A stack of rings on a cable lock's tube is held on by one last ring at the tube's mouth. It has to withstand 1 kN pushing it off, applied on one side, about 7 mm from the axis, where the lock's teeth run. The tube is 11.75 mm outside, with a 4.3 mm slot. Measured from the mouth, a turning collar bears on the ring at 5.7 mm, and two holes of 2.9 mm lie in the tube's wall at 3 mm, at 90° on either side of the slot. Headed pins pressed through the ring into these holes must not foul the handle. Teeth 4 mm wide, reaching 7.9 mm from the axis, pass through at each opening. The handle that slides over the ring has a bore of 19.6 mm. The ring is exposed to rain whenever the lock is open. The factory needs 100,000 a year and can drill, but not turn.

Because the push is one-sided, the ring would tilt on a tapered bore. It is therefore die cast in zinc with a drafted core of 11.3 mm, then drilled straight to 12 mm over its full 5.7 mm length. That long bore steadies it on the tube.

The outside is 19.2 mm with draft, and a 0.4 mm chamfer at the mouth end leads the handle on. The passage is 4.3 mm wide at the collar, in line with the slot, and reaches 8.2 mm from the axis, so the teeth clear it.

The two pin holes are reamed to 2.9 mm, 2.7 mm from the collar's face. They lie level with the axis, on either side of the teeth, so each pin takes half the pull, 500 N. Countersinks of 4.8 mm at 90° let the heads sit about flush, clear of the handle. A black coating protects the ring.

The model, in FreeCAD:

```python
"""End ring. z = 0 is the collar's face, z = 5.7 the tube's mouth; the teeth pass on the +x side."""

from math import radians, tan
import FreeCAD as App
import Part
from FreeCAD import Vector

RING_BORE = 12  # the bore of all that goes over the tube
TOOTH_TOP = 7.9
SLOT_W = 4.3
END_D, END_L, CROSS_AT, CROSS_HOLE, CROSS_SINK = 19.2, 5.7, 2.7, 2.9, 4.8
END_R = END_D / 2 - 0.05  # at the cross pins, after draft
DRAFT = 1.2

spread = END_L * tan(radians(DRAFT))
ring = Part.makeCone(END_D / 2, END_D / 2 - spread, END_L)
ring = ring.makeChamfer(0.4, [e for e in ring.Edges if e.BoundBox.ZMin > END_L - 0.01])

# The opening that goes over the teeth
slot_l = TOOTH_TOP + 0.3
corner_r = 0.5


def passage(r, z):
    """Outline of the opening at height z, with corners of radius r about fixed centres."""
    x0, x1 = corner_r, slot_l - corner_r
    y = SLOT_W / 2 - corner_r
    corners = [
        Part.makeCircle(r, Vector(cx, cy, z), Vector(0, 0, 1), start, start + 90)
        for cx, cy, start in [(x1, y, 0), (x0, y, 90), (x0, -y, 180), (x1, -y, 270)]
    ]
    edges = []
    for a, b in zip(corners, corners[1:] + corners[:1]):
        edges += [a, Part.makeLine(a.valueAt(a.LastParameter), b.valueAt(b.FirstParameter))]
    return Part.Wire(edges)


slot = Part.makeLoft([passage(corner_r, 0), passage(corner_r + spread, END_L)], True, True)

# a straight bore, so that the ring bears the one-sided pull without tilting
bore = Part.makeCylinder(RING_BORE / 2, END_L)

# Countersunk cross hole, open outward from END_R
profile = Part.makePolygon(
    [
        Vector(x, y, CROSS_AT)
        for x, y in [
            (0, 0),
            (CROSS_HOLE / 2, 0),
            (CROSS_HOLE / 2, END_R - (CROSS_SINK - CROSS_HOLE) / 2),
            (CROSS_SINK / 2, END_R),
            (CROSS_SINK / 2, END_R + 1),
            (0, END_R + 1),
            (0, 0),
        ]
    ]
)
cross = Part.Face(profile).revolve(Vector(0, 0, CROSS_AT), Vector(0, 1, 0), 360)

result = ring.cut(slot).cut(bore).cut(cross).cut(cross.mirror(Vector(0, 0, 0), Vector(0, 1, 0)))
Part.show(result)
```
